Behind the face of a robot's head sit blue lamps on a board 140 by 52 mm, centred 14 mm above the head's centre. They should glow through a dark face panel that hides the board when they are off. The panel is fixed on the outside of a plastic head, a ball of 110 mm radius that stays round down to 36 mm below its centre; the head's window will be cut to suit. A joint in the head runs 26 mm ahead of the centre, and a hat covers everything from about 76 mm up at the front. It gets wiped often. 100 pieces a year.

The panel has to follow a ball and pass light, so I form it from dark acrylic sheet and trim the edge. It ends 1.5 mm thick, with an inner radius of 110.1 mm: 0.1 mm for the adhesive.

The outline is about 186 mm wide and runs from 32 mm below the head's centre to 85 above. The lower edge thus stays on the round part of the ball, and the upper edge disappears under the hat. At the sides it stops more than 20 mm ahead of the head's joint, which stays free to open.

The lamp board lies well inside this outline even after a 7 mm band all round is given to the bond. The steepest edge still leans about 27 degrees from the forming direction, so the panel lifts off its tool without an undercut.

CAD program (CadQuery, mm):

```python
"""Visor."""

import cadquery as cq

HEAD_R = 110
VISOR_T = 1.5
VISOR_GLUE = 0.1
VISOR_OUTLINE = [(55, -32), (92, -1), (67, 72), (40, 85)]  # x, z: ends of the chin line and of three arcs

outline = (
    cq.Workplane("XZ")
    .moveTo(0, VISOR_OUTLINE[0][1])
    .lineTo(*VISOR_OUTLINE[0])
    .tangentArcPoint(VISOR_OUTLINE[1], relative=False)
    .tangentArcPoint(VISOR_OUTLINE[2], relative=False)
    .tangentArcPoint(VISOR_OUTLINE[3], relative=False)
    .lineTo(0, VISOR_OUTLINE[-1][1])
    .mirrorY()
)

result = (
    outline.extrude(HEAD_R + 5)
    .intersect(cq.Workplane("XY").sphere(HEAD_R + VISOR_GLUE + VISOR_T))
    .cut(cq.Workplane("XY").sphere(HEAD_R + VISOR_GLUE))
)
```
